This bracket hangs the right leg of a 45 kg walking robot from its hip roll drive and holds the hip pitch drive. One a robot, 20 a year. The datum is the point on the lateral pitch axis straight below the roll axis.

The roll axis runs fore and aft, 115 mm higher. Its output faces forward, 30 mm behind the datum: a 16 mm pilot, six M5 threads and two 5 mm dowels on a 42 mm circle round it, the dowels above and below.

The pitch drive enters from outboard. Its 102 mm body stops at a face 13 mm inboard of the datum, and its 80 mm motor passes on inward; eight M4 screws sit on a 94 mm circle. A hood needs two 3.4 mm holes through the same face, 61 mm up, 19 mm ahead and 7 mm behind.

The roll drive gives 67 N m in walking and 126 N m at peak, reversing with every step.

Two drives at right angles call for a flange and a ring in one piece. A bolted corner would put a joint where the bending is greatest, so I mill the bracket from one block of 7075-T6.

The flange is 10 mm thick and 62 mm wide. It ends 56 mm above the pitch axis, 8.5 mm clear of the pitch drive's body; the fillet at the ring comes closest, about 2 mm from it. The ring has a radius of 54 mm, which leaves 14 mm round the motor bore for the M4 screws.

The roll torque enters the ring at its rear edge, beside one of those screws, and bends it at every step. That is why the ring is 13 mm thick and runs into the flange with 7 mm fillets. I estimate 145 MPa there at 67 N m; this is still to be tested by fatigue loading.

At 126 N m the two dowels carry 3 kN each, 153 MPa. Their holes are H7, placed within 0.015 mm so that both share the load.

CAD program (CadQuery, mm):

```python
"""Right hip bracket."""

import math
import cadquery as cq

HIP_DROP = 115  # roll axis down to pitch axis
LEAD_IN = 0.5
BIG_DOWEL = (5, 12)
CLEARANCE = {2.2: 2.5, 2.5: 2.9, 2.9: 3.4, 3: 3.4, 4: 4.5, 5: 5.5, 6: 6.6}


def polar(radius, count, start=0):
    turns = [math.radians(start + 360 * k / count) for k in range(count)]
    return [(radius * math.cos(t), radius * math.sin(t)) for t in turns]


def lobes(workplane, circles):
    """An outline wrapped anticlockwise round circles (u, v, radius); a negative radius is a hollow."""
    normals = []
    for a, b in zip(circles, [*circles[1:], circles[0]]):
        normals.append(math.atan2(b[1] - a[1], b[0] - a[0]) - math.acos((a[2] - b[2]) / math.dist(a[:2], b[:2])))
    corners = []
    for (u, v, r), first, last in zip(circles, [normals[-1], *normals], normals):
        sweep = (last - first) % math.tau if r > 0 else -((first - last) % math.tau)
        corners.append([(u + r * math.cos(first + f * sweep), v + r * math.sin(first + f * sweep)) for f in (0, 0.5, 1)])
    here = corners[0][0]
    sketch = workplane.moveTo(*here)
    for start, middle, end in corners:
        if math.dist(here, start) > 1e-5:
            sketch = sketch.lineTo(*start)
        if math.dist(start, end) > 1e-5:
            sketch = sketch.threePointArc(middle, end)
        here = end
    return sketch.close()


MOTOR_D = 80
MODULE_MIDDLE = 45
MOUNT_Z, MOUNT_R, MOUNT_T = 58, 47, 10  # the face and screws by which a link's ring holds it
MOUNT_HOLES = polar(MOUNT_R, 4, 30) + polar(MOUNT_R, 4, 60)
OUTPUT_HOLES = polar(21, 6)
PILOT_D = 16
OUTPUT_DOWELS = polar(21, 2, 90)  # they clock the link and carry its peak torque at 153 MPa
ROLL_Y = 30  # output faces of the roll modules
RING_X = MODULE_MIDDLE - MOUNT_Z  # face of the ring that holds a pitch or knee module
RING_R = 54
ROLL_FLANGE_HALF, ROLL_FLANGE_Z, RING_ROOT = 31, 56, 7  # the hip bracket's flange, and the fillets by which its ring runs into it
HIP_RING_T = 13  # thick, as the hip roll bends it at every step
GUARD_Y = -6
GUARD_TOP = 84
GUARD_HOLES = [(GUARD_Y - 13, 61), (GUARD_Y + 13, 61)]

back, front, low = RING_X - HIP_RING_T, ROLL_Y - MOUNT_T, ROLL_FLANGE_Z - 2 * RING_ROOT

ring = lobes(
    cq.Workplane("YZ", origin=(back, 0, 0)),
    [
        (0, 0, RING_R),
        (ROLL_Y + 10, 52, -10),
        (ROLL_Y, HIP_DROP, 0),
        (front, HIP_DROP, 0),
        (front - 7, GUARD_TOP + 4, -7),
        (-18, 61, 8),
    ],
).extrude(HIP_RING_T)

flange = (
    cq.Workplane("XZ", origin=(0, front, 0))
    .polyline([
        (ROLL_FLANGE_HALF, ROLL_FLANGE_Z),
        (ROLL_FLANGE_HALF, HIP_DROP + 30),
        (-ROLL_FLANGE_HALF, HIP_DROP + 30),
        (-ROLL_FLANGE_HALF, ROLL_FLANGE_Z),
        (back, ROLL_FLANGE_Z - RING_ROOT),
        (back, low),
        (RING_X, low),
        (RING_X, ROLL_FLANGE_Z),
    ])
    .close()
    .extrude(-MOUNT_T)
)
flange = (
    flange.edges("|Y")
    .filter(lambda e: back - 1 < e.Center().x < RING_X + 1 and e.Center().z > low + 1)
    .fillet(RING_ROOT)
)
flange = flange.edges("|Y and >Z").fillet(26)

part = ring.union(flange)

# Pilot bore and screw holes for the joint module, and the guard's holes
module_face = cq.Workplane("YZ", origin=(RING_X, 0, 0))
part = part.copyWorkplane(module_face).pushPoints([(0, 0)]).cskHole(MOTOR_D, MOTOR_D + 2 * LEAD_IN, 90)
part = part.copyWorkplane(module_face).pushPoints(MOUNT_HOLES).hole(CLEARANCE[4])
part = part.copyWorkplane(module_face).pushPoints(GUARD_HOLES).hole(CLEARANCE[3])

# Pilot, screws and dowels of the roll module's output
roll_face = cq.Workplane(cq.Plane(origin=(0, ROLL_Y, HIP_DROP), xDir=(1, 0, 0), normal=(0, 1, 0)))
part = part.copyWorkplane(roll_face).pushPoints([(0, 0)]).cskHole(PILOT_D, PILOT_D + 2 * LEAD_IN, 90)
part = part.copyWorkplane(roll_face).pushPoints(OUTPUT_HOLES).hole(CLEARANCE[5])
part = part.copyWorkplane(roll_face).pushPoints(OUTPUT_DOWELS).cskHole(BIG_DOWEL[0], BIG_DOWEL[0] + 0.6, 90)

result = part.mirror("YZ")
```
